- Job: carry dishes and trays in a vacuum drying oven and pass heat into them; slides in and out by gloved hand.
- Datum: chamber centre plane, back wall, and the height of the slides' bearing lines.
- Slides: full depth, faces rising outward at 45°, bearing lines 198.5 mm either side of centre.
- Side walls at 207.5 mm either side. Door 370 mm from the back wall; stay 5 mm clear.
- Height room: 18 mm above the bearing lines, 32 mm below.
- Load: 100 N spread evenly, sag under 3 mm, no permanent bend; flat area at least 340 × 310 mm.
- Mass: 2.2 kg at most.
- Dishes must not slip off at the back, and must come out with it.
- Hangs from two hooks up to 5 mm thick, and drains.
- 20 to 200 °C, 0.01 mbar, solvent vapour; no trapped gas.
- 2,000 a year.

Heat has to cross without air, so the deck is solid. A flat 1.52 mm sheet would sag over 4 mm between the slides, so all four edges are folded; as a plate held on four sides it sags about 1 mm.

The front folds down 21 mm as a grip and the rear up 19 mm to hold dishes. The sides rise at 45° to lie on the slides. They reach 411.3 mm over the tips, leaving 3.7 mm of play; heating to 200 °C takes 1.3 mm of it.

Stainless steel 304 bears the solvents and the heat uncoated. It is laser-cut and bent on a press brake at an inside radius of one thickness. Reliefs of 0.8 mm radius stop the corners tearing where bends meet, and the open corners drain and trap no gas. They are also the most stressed spots, so a hot load test should look there.

Two 6 mm holes in each side flange take the hooks. Free corners are rounded to 6 mm for gloves.

The model, in build123d:

```python
"""Shelf. Origin in the middle of the deck, at half its thickness."""

from math import radians, tan
from build123d import *

SHEET = 1.52
BEND_R = SHEET
DECK_W = 383  # between the side folds, underneath; the flange tips stand under 2 from each chamber wall
DECK_D = 360  # over lip and stop
LIP_H = 21  # flange heights are outside sizes
STOP_H = 19
SIDE_H = 20  # along the slope
END_ANGLE = 90
SIDE_ANGLE = 45  # the slopes rest on the oven's slides, and its walls keep the shelf near the middle
CORNER_R = 6
HOLE_D = 6
HOLE_PITCH = 200
HOLE_EDGE = SIDE_H / 2  # from the flange's tip
RELIEF_R = 0.8  # a sharp corner between two bends would tear


def setback(angle):
    """From a fold's outside corner to the start of its radius."""
    return (BEND_R + SHEET) * tan(radians(angle / 2))


FLAT_W = DECK_W - 2 * setback(SIDE_ANGLE)
FLAT_D = DECK_D - 2 * setback(END_ANGLE)
LIP_LEG = LIP_H - setback(END_ANGLE)
STOP_LEG = STOP_H - setback(END_ANGLE)
SIDE_LEG = SIDE_H - setback(SIDE_ANGLE)


def flange(edge, leg, angle, holes=False):
    """Bend and leg, folded up from a deck edge that lies along x."""
    length = edge - 2 * RELIEF_R
    hinge = Axis((0, 0, SHEET / 2 + BEND_R), (1, 0, 0))
    folded = Pos(hinge.position) * Rot(X=angle) * Pos(-hinge.position)
    with BuildPart() as part:
        with BuildSketch(Plane.XZ):
            Rectangle(length, SHEET)
        revolve(axis=hinge, revolution_arc=angle)
        with BuildSketch(folded) as outline:
            Rectangle(length, leg, align=(Align.CENTER, Align.MIN))
            fillet(outline.vertices().group_by(Axis.Y)[-1], CORNER_R)
            if holes:
                with Locations((0, leg - HOLE_EDGE)), GridLocations(HOLE_PITCH, 0, 2, 1):
                    Circle(HOLE_D / 2, mode=Mode.SUBTRACT)
        extrude(amount=SHEET / 2, both=True)
    return part.part


side = flange(FLAT_D, SIDE_LEG, SIDE_ANGLE, holes=True)
stop = flange(FLAT_W, STOP_LEG, END_ANGLE)
lip = flange(FLAT_W, LIP_LEG, END_ANGLE)
with BuildPart() as shelf:
    # Solid deck, relieved at its corners
    with BuildSketch():
        Rectangle(FLAT_W, FLAT_D)
        with GridLocations(FLAT_W, FLAT_D, 2, 2):
            Circle(RELIEF_R, mode=Mode.SUBTRACT)
    extrude(amount=SHEET / 2, both=True)
    # Side flanges, up and outward
    with PolarLocations(FLAT_W / 2, 2):
        add(side, rotation=(0, 0, -90))
    # Rear stop, up
    with Locations((0, FLAT_D / 2)):
        add(stop)
    # Front lip, down
    with Locations((0, -FLAT_D / 2)):
        add(lip, rotation=(180, 0, 0))

result = shelf.part
```
